A robot mower's control hatch springs open when the stop bar is pressed. This piece keeps it shut until then.

Datum: the axis of its 4 mm pivot pin; x to the rear, z up, in mm.

- The pin's supports stand 13 apart, centred.
- The hatch's catch is a wall from x -2.4 to 1 that ends at z 10, with a window 6 wide from z 13 to 18.4. It comes down from above and must engage by itself.
- Springs lift the hatch with about 1 N at the catch.
- The stop bar's edge, 10 wide at x 25 to 27, starts at z 13 and moves down by 8.8. The catch must then be free.
- Roof below at z -6; hatch skin above at z 22.
- Return spring: 7 outside, 19 free, 0.4 N/mm, standing on the roof at x 16.
- Wet, dusty, never greased. 100,000 a year.

The piece slides on a pin and on the catch without grease, so it is moulded in acetal. The tool parts through its middle.

A nose reaches 3 mm into the window, directly over the pin. The hatch's pull therefore passes almost through the pivot and cannot turn the latch open. The nose is 4 mm thick in a 6 mm window. Its sloping top lets the closing hatch push it back.

The toe runs back to x 30 with a flat top at z 13, where the stop bar's edge rests. As the edge goes down, the latch turns by about 21 degrees and the nose moves some 2 mm clear of the catch. The toe's underside is cut so that it meets the roof only at 22 degrees.

The spring seat at z 8 shortens the spring to 14 mm, which gives 2 N. A small peg centres it. The hub is 12 mm wide, to keep the thin arm upright, with a 4.25 mm bore.

The model, in CadQuery:

```python
"""Latch, drawn lying on its side about the pin's axis: y here is the brief's z, and the pin runs along z.
LATCH_AXIS, LID_TOP and CATCH_X are places in the whole mower; only their differences count here."""

import math
import cadquery as cq

DRAFT = 1
SIDES = (-1, 1)
LATCH_AXIS, LATCH_T, LATCH_HUB, LATCH_TRAVEL = (-84, 230), 4, 6, 22
LATCH_HOOK, LATCH_GRIP, LATCH_TOE, LATCH_SPRING = 13, 3, 30, (16, 8)  # from the latch's axis
HINGE_PIN = 4
LID_TOP = 224


def lean(height, draft=DRAFT):
    return abs(height) * math.tan(math.radians(draft))


def outline(corners, z=0, grow=0):
    """A wire of lines and arcs at height z, set out by grow. The first corner is sharp."""
    points = [cq.Vector(x, y, 0) for x, y, _ in corners]
    way = math.copysign(1, sum(a.cross(b).z for a, b in zip(points, points[1:] + points[:1])))
    wire = cq.Workplane("XY", origin=(0, 0, z))
    for k, (point, corner) in enumerate(zip(points, corners)):
        a, b = (point - points[k - 1]).normalized(), (points[(k + 1) % len(points)] - point).normalized()
        angle = math.atan2(a.cross(b).z, a.dot(b))
        out = cq.Vector(a.y + b.y, -a.x - b.x, 0).normalized() * way
        point, convex = point + out * (grow / math.cos(angle / 2)), math.copysign(1, angle * way)
        if corner[2]:
            radius = max(corner[2] + grow * convex, 0.3)
            run = radius * math.tan(abs(angle) / 2)
            start, end = point - a * run, point + b * run
            middle = point - out * (convex * radius * (1 / math.cos(angle / 2) - 1))
            wire = wire.lineTo(start.x, start.y).threePointArc((middle.x, middle.y), (end.x, end.y))
        elif k == 0:
            wire = wire.moveTo(point.x, point.y)
        else:
            wire = wire.lineTo(point.x, point.y)
    return wire.close().val()


def walls(corners, *levels):
    """A solid through an outline at several (z, grow)."""
    return cq.Workplane(obj=cq.Solid.makeLoft([outline(corners, z, grow) for z, grow in levels], True))


CATCH_X = LATCH_AXIS[0] + 1


def make_latch():
    """Its nose hooks into the hatch's catch, straight over the pin. The stop bar presses its toe down; the hatch passes by the nose's ramp."""
    tip, hook, (spring_x, seat) = CATCH_X - LATCH_AXIS[0] - LATCH_GRIP, LATCH_HOOK + 0.2, LATCH_SPRING
    angle = math.radians(LATCH_TRAVEL)
    foot = (LATCH_TOE * math.sin(angle) + LID_TOP - LATCH_AXIS[1]) / math.cos(angle)
    side = [(-3, -2, 0), (3.5, -2, 0), (10, seat, 1), (spring_x - 1.5, seat, 0), (spring_x - 1.2, seat - 3, 0), (spring_x + 1.2, seat - 3, 0), (spring_x + 1.5, seat, 0), (LATCH_TOE - 6, seat, 0), (LATCH_TOE, foot, 0),
            (LATCH_TOE, LATCH_HOOK, 0), (7, LATCH_HOOK, 1), (6, hook + 6.2, 1), (tip + 4.5, hook + 6.2, 0), (tip, hook + 0.8, 0), (tip, hook, 0), (1.5, hook, 0.3), (1.5, 8.5, 2), (-3, 3, 0)]
    hub = (
        cq.Workplane("XZ")
        .polyline([(0, -LATCH_HUB), (8.6 / 2, -LATCH_HUB), (8.6 / 2 + lean(LATCH_HUB), 0), (8.6 / 2, LATCH_HUB), (0, LATCH_HUB)])
        .close()
        .revolve(360, (0, 0), (0, 1))
    )
    bore = cq.Workplane("XY").circle((HINGE_PIN + 0.25) / 2).extrude(LATCH_HUB, both=True)
    latch = hub
    for s in SIDES:
        latch = latch.union(walls(side, (0, 0), (s * LATCH_T / 2, -0.03)))
    return latch.cut(bore)


result = make_latch()
```
